A window operator's crank shaft enters through a round boss, and this piece closes the boss and guides the shaft. Datum: the shoulder inside the boss, with distances positive toward the user. From the shoulder out to 13 mm the boss is bored 20 mm; inward of it the bore is 18.6 mm. From 11.5 to 12.5 mm the boss's rim closes in at 45°, down to 18 mm, and stays at 18 mm to its end. The shaft's journal is 9.8 mm and turns by hand, greased. A thrust washer, 10.2 × 18 × 1.5 mm, must be backed at −8.3 mm. The shaft's 14.5 mm collar presses on it with up to 2.7 kN toward the user. The outer face shows in the room. Yearly need: 50,000.

All the thrust comes in at the washer and has to leave through the boss's rim, so the bush is a solid sleeve 21.3 mm long between the two. The load on the washer is 2.7 kN over the collar's 83 mm², about 32 MPa, which zinc can carry.

Its outer part is 19.9 mm across, with 0.1 mm of play in the boss, and seats on the shoulder. A 45° chamfer near the outer end matches the closed rim, which bears on it all round. The face inside the rim is 18 mm across and ends level with the boss.

A plain pilot, 18 mm across and slightly drafted, reaches inward to back the washer. The 10 mm bore gives the journal 0.2 mm of play along its full length.

The blank is die cast with a cored bore. The seat and bore are then turned in one chucking, held by the pilot, so that they run true to each other.

The model, in OpenSCAD:

```openscad
/*
Bush. Bears the crank shaft's journal and its thrust washer. It seats on a shoulder, and the boss's rim is spun over its chamfer.

z runs along the shaft toward the user, and the boss's shoulder lies at z = 36.
*/

$fn = 96;

BOSS_END = 49;
BUSH_FACE_D = 18;
JOURNAL = 10;
COLLAR_TO = 26;
END_PLAY = 0.2;
SEAT_D = 20;
SEAT_FROM = 36;
THRUST_WASHER = [10.2, 18, 1.5];  // PTFE-lined steel, its lining toward the collar; takes the thrust of shutting
BUSH_PLAY = 0.1;
BUSH_PILOT_D = 18;
LIP_T = 0.5;
BUSH_FROM = COLLAR_TO + END_PLAY + THRUST_WASHER[2];
LIP_FROM = BOSS_END - LIP_T - (SEAT_D - BUSH_FACE_D) / 2;
PIN_DRAFT = 1;
SHUT_OFF = 3;

radius = (SEAT_D - BUSH_PLAY) / 2;
pilot_end = BUSH_PILOT_D / 2 - (SEAT_FROM - BUSH_FROM) * tan(PIN_DRAFT);
nose = [BUSH_FACE_D / 2 - LIP_T * tan(SHUT_OFF), BOSS_END];

module bush() {
    rotate_extrude()
        polygon([
            [JOURNAL / 2, BUSH_FROM],
            [pilot_end, BUSH_FROM],
            [BUSH_PILOT_D / 2, SEAT_FROM],
            [radius, SEAT_FROM],
            [radius, LIP_FROM + BUSH_PLAY / 2],
            [BUSH_FACE_D / 2, BOSS_END - LIP_T],
            nose,
            [JOURNAL / 2, BOSS_END]
        ]);
}

bush();
```
